Refrigerant R600a enters this tube as liquid and boils while it runs round the outside of a steel chamber liner, which it must touch to cool. It is the first half of the circuit; the second half continues above it. Afterwards it is buried in foam, so it can't be reached again. It must bear 25 bar.

Datums are the cabinet's middle (x), front (y) and floor (z). The liner's outer faces are at x = ±415.6 and y = 605.6, from z = 340 up, with rear corners of 12.6 mm outside radius. Rivet nuts stand out of its back at x = ±73, z = 420. The inlet points down at (419.6, 115, 255) and takes a fitting of 6.4 mm diameter. The outlet points up at (-419.6, 200, 580) and is joined by a 6.35 mm nipple, 10 mm deep. Our bender takes straight tubes of up to 6 m. We need 2,000 a year.

Copper conducts well, bends cold and brazes easily. An 8 x 0.75 mm tube has a 6.5 mm bore, which suits both fittings. At 25 bar its hoop stress is 2.5 x 7.25 / (2 x 0.75) = 12 MPa.

The tube climbs from the inlet and makes three passes round the sides and back, at z = 380, 460 and 540. Its stretched length is about 5.3 m, so it comes from one 6 m tube with no joint along the way.

Every bend has a centreline radius of 16.6 mm. That is the liner's corner plus half the tube, so the tube hugs the wall, and one bending tool does everything. Two such bends take 33.2 mm of the 80 mm pitch, which leaves 46.8 mm of straight tube between them. The rivet nuts fall midway between two passes.

The outlet lies in the middle of such a straight. Its last 23 mm are straight, enough for the nipple to go in 10 mm deep.

The part in CadQuery (millimetres):

```python
"""Lower evaporator."""

import cadquery as cq

LINER_T = 0.6
HALF = 450
DEPTH = 640
WALL = 35
COVE = 12
IN_X = HALF - WALL
IN_Y = DEPTH - WALL
TUBE_D, TUBE_WALL, TUBE_TOP, TUBE_PITCH, TUBE_PASSES, TUBE_TURN_Y, TUBE_END_Z = 8, 0.75, 780, 80, 6, 200, 255
TUBE_STANDOFF = LINER_T + TUBE_D / 2
TUBE_R = COVE + TUBE_STANDOFF
INLET, OUTLET, TUBE_BACK = (IN_X + TUBE_STANDOFF, 115), (IN_X + TUBE_STANDOFF, 70), IN_Y + TUBE_STANDOFF
COIL_JOINT = (-INLET[0], TUBE_TURN_Y, TUBE_TOP - (TUBE_PASSES - 1) / 2 * TUBE_PITCH)


def route(points, radius):
    """The centre line of a bent rod or tube, with square bends."""
    points = [cq.Vector(*p) for p in points]
    edges, start = [], points[0]
    for before, corner, after in zip(points, points[1:], points[2:]):
        along = (corner - before).normalized()
        bend_start = corner - along * radius
        bend_end = corner + (after - corner).normalized() * radius
        edges.append(cq.Edge.makeLine(start, bend_start))
        edges.append(cq.Edge.makeTangentArc(bend_start, along, bend_end))
        start = bend_end
    edges.append(cq.Edge.makeLine(start, points[-1]))
    return cq.Wire.assembleEdges(edges)


def evaporator_corners():
    """To and fro round three walls from the bottom up, then down the right wall. It leaves from its top, so no liquid runs to the compressor at rest."""
    x, low = INLET[0], TUBE_TOP - (TUBE_PASSES - 1) * TUBE_PITCH
    points = [(*INLET, TUBE_END_Z), (*INLET, low)]
    for k in range(TUBE_PASSES):
        s, z = (-1) ** k, low + k * TUBE_PITCH
        points += [(s * x, TUBE_BACK, z), (-s * x, TUBE_BACK, z), (-s * x, TUBE_TURN_Y, z), (-s * x, TUBE_TURN_Y, z + TUBE_PITCH)]
    return [*points[:-2], (*OUTLET, TUBE_TOP), (*OUTLET, TUBE_END_Z)]


def lower_coil_path():
    return route([*evaporator_corners()[:2 * TUBE_PASSES + 1], COIL_JOINT], TUBE_R)


path = lower_coil_path()
d = TUBE_D
wall = TUBE_WALL

result = (
    cq.Workplane("XY", origin=(*INLET, TUBE_END_Z))
    .circle(d / 2)
    .circle(d / 2 - wall)
    .sweep(path)
)
```
